Each of four ropes meets a camera dolly's hub through two crossed pivots, and this part joins them. Datum: the rope's line (x, outward) where it crosses the upright swivel axis (z).

- Hub lug: 17.8 mm thick, end radius 10.5 mm about the swivel axis, with a 1 mm bush flange on each face. A Ø10 sleeve 20 mm long stands in it, clamped by an M6 bolt. Swivel ±45°.
- Hinge axis: parallel to y, at x = 22 mm. Two cheeks run on it, 20 mm apart inside, centred on y = −5.8 mm. Their ends have an 11 mm radius and turn from −15° to 75°.
- The hinge has its own Ø10 × 20 mm sleeve, in two flanged bushes: Ø12 outside, 6 mm long, flanges 1 mm.
- Pull: 920 N along x.
- Rain and grit. Forty a year.

Two ears grip the swivel sleeve, 20 mm apart and 4 mm thick, each with a 6.2 mm hole for the bolt. The throat reaches 12 mm from the swivel axis and clears the lug's end by 1.5 mm, less in its rounded corners.

The hinge eye sits off centre, at y = −5.8 mm, because the cheeks do; the pull still goes straight through the swivel. The eye is 17.8 mm wide, which leaves 0.2 mm of play with both bush flanges in place. Round its outer end the Ø12 bore has a 5 mm wall.

The most loaded place is the 4 mm web between throat and bore. Taken alone as a 24 mm beam held by the ears, it sees 920 × 24 / 8 = 2,760 N mm, about 58 MPa. The pull lies 5.8 mm off the eye's middle, so one edge may see three times that, about 170 MPa. 7075 yields at some 500 MPa.

The shape is milled from the solid: the throat side first, then the plan, half from each ear. Both eyes are finished in a jig so that the axes stay square.

The part in build123d (millimetres):

```python
"""Swivel fork."""

from dataclasses import dataclass
from math import cos, radians, sin
from build123d import *

X, Y, Z = Vector(1, 0, 0), Vector(0, 1, 0), Vector(0, 0, 1)


@dataclass(frozen=True)
class Drilling:
    at: Vector
    along: Vector
    d: float
    depth: float
    blind: bool = False
    thread: float = 0
    thread_depth: float = 0
    seat: tuple = (0, 0)  # counterbore: diameter, depth
    reamed: bool = False


def plain(points, along, d, depth, **more):
    return [Drilling(Vector(p), along, d, depth, **more) for p in points]


def polar(r, angle, z=0):
    return Vector(r * cos(radians(angle)), r * sin(radians(angle)), z)


PIN_L = 20
PIN_BOLT = 6.2
BUSH_D = 12
BUSH_FLANGE = (18, 1)
HUB_T = PIN_L - 2 * BUSH_FLANGE[1] - 0.2
EYE_D = 22
ROPE_ENTRY = -5.8
FORK_L, FORK_EAR, FORK_H, FORK_THROAT = 22, 18, PIN_L + 8, 12
FORK_BOLT = plain([(0, 0, FORK_H / 2)], -Z, PIN_BOLT, FORK_H)
FORK_EYE = plain([(FORK_L, ROPE_ENTRY - HUB_T / 2, 0)], Y, BUSH_D, HUB_T, reamed=True)


def cylinder(at, along, d, depth, before=0.0):
    return Solid.make_cylinder(d / 2, depth + before, Plane(Vector(at) - along * before, z_dir=along))


def drill(*lists):
    """Cuts holes into the part that is being built."""
    for h in (h for holes in lists for h in holes):
        past = 0 if h.blind else 0.6
        tool = cylinder(h.at, h.along, h.d, h.depth + past, 0.6)
        if h.thread:
            tool += cylinder(h.at, h.along, h.thread, h.thread_depth + past, 0.6)
        if h.seat[0]:
            tool += cylinder(h.at, h.along, *h.seat, 0.6)
        add(tool, mode=Mode.SUBTRACT)


def outline(points):
    """A flat face through (x, y) or (x, y, corner radius), counter-clockwise."""
    face = Face(Wire.make_polygon([p[:2] for p in points]))
    for x, y, radius in (p for p in points if len(p) == 3):
        face = face.fillet_2d(radius, [face.vertices().sort_by_distance((x, y, 0))[0]])
    return face


ear, high, tip = FORK_EAR / 2, FORK_H / 2, FORK_L + EYE_D / 2
near, far = ROPE_ENTRY + HUB_T / 2, ROPE_ENTRY - HUB_T / 2
brow, heel = polar(EYE_D / 2, 70) + FORK_L * X, polar(ear, -110)
with BuildPart() as piece:
    with BuildSketch(Plane.XZ):
        add(outline([(-ear - 1, -high), (FORK_THROAT + 3, -high), (brow.X, -brow.Y), (brow.X, brow.Y), (FORK_THROAT + 3, high), (-ear - 1, high)]))
        with Locations((FORK_L, 0)):
            Circle(EYE_D / 2)
        RectangleRounded(2 * FORK_THROAT, PIN_L, 3.25, mode=Mode.SUBTRACT)
        Rectangle(FORK_THROAT, PIN_L, align=(Align.MAX, Align.CENTER), mode=Mode.SUBTRACT)
    extrude(amount=FORK_EAR, both=True)
    with BuildSketch() as plan:
        Circle(ear)
        add(outline([(heel.X, heel.Y), (FORK_THROAT, far), (tip + 1, far), (tip + 1, near), (0, near)]))
        fillet(plan.vertices().sort_by_distance((ear, near, 0))[0], 5)
    extrude(amount=high, both=True, mode=Mode.INTERSECT)
    drill(FORK_BOLT, FORK_EYE)

result = piece.part
```
